Each of three blades on a robotic mower's disc swings on one of these, and the owner undoes it to fit a new blade.

Requirements, measured downward from the disc's mounting face:
- It goes into a brass M4 insert, 8 mm long and flush with that face, with a hole 9 mm deep.
- The blade is 0.6 mm thick with a 6.3 mm hole. It must swing freely with the screw fully tight.
- At 2,300 rpm the blade pulls outward with 15 N, and it strikes twigs and stones.
- A skid plate lies 7 mm below the face and can be pushed up by 2.2 mm. Stay within 4.5 mm of the face.
- Key and screw must pass through a 12 mm hole in that plate.
- Wet grass.
- 180,000 a year.

The blade must stay loose on a tight screw, so the screw needs a shoulder. It is 6 mm in diameter and 1 mm long. That gives the blade 0.3 mm of play in its hole and 0.4 mm along the axis, while the shoulder seats hard on the brass insert, thanks to the neck described below.

The head is 10 mm across. It overlaps the blade's hole by 1.85 mm all round and still passes the plate's 12 mm opening. It is 2.2 mm high, so the screw ends 3.2 mm below the disc and clears the lifted plate by 1.6 mm. A 2.5 mm hexagon socket takes a common key.

The M4 thread reaches 7 mm in and stays short of the insert's end. Past the neck, 6 mm of it hold in the brass. Cold heading in boron steel forms shank, shoulder, head and socket without chips, and the thread is rolled. It is then hardened to 32 HRC for the stones and plated for wet grass. The disc turns both ways and the blade knocks at the screw, so the thread last gets a locking patch, which isn't drawn. A screw that no longer turns in stiffly must be replaced.

Under the shoulder the screw has a neck 2.9 mm in diameter and 1 mm long, rolled in with the thread. A rolled thread ends about one pitch, 0.7 mm, short of the shoulder, and without the neck this run-out would jam in the insert, whose thread starts at its face. The shoulder would then stop up to 0.7 mm off its seat. The neck's corners are rounded by 0.15 mm, so that stones crack it less easily there. That makes it 3.2 mm across at the shoulder, which still just enters the insert's thread, 3.24 mm across inside.

The part in CadQuery (millimetres):

```python
"""Blade screw, drawn head up: z = 0 is the disc's mounting face, and +z points down in the mower."""

import math
import cadquery as cq

NECK_R, NECK_ROOT = 1.45, 0.15  # both clear the insert's thread, so that the shoulder seats
BLADE_SCREW = [(0, 3.2), (5, 3.2), (5, 1), (3, 1), (3, 0), (NECK_R, 0), (NECK_R, -1), (2, -1), (2, -7), (0, -7)]  # head, shoulder, neck and M4 thread

hexagon = cq.Workplane("XY", origin=(0, 0, 1.2)).polygon(6, 2 * 2.5 / math.sqrt(3)).extrude(2)

result = (
    cq.Workplane("XZ")
    .polyline(BLADE_SCREW)
    .close()
    .revolve(360, (0, 0, 0), (0, 1, 0))
    .edges("%CIRCLE")
    .edges(cq.selectors.RadiusNthSelector(0))
    .fillet(NECK_ROOT)
    .faces(">Z")
    .edges()
    .fillet(0.5)
    .cut(hexagon)
)
```
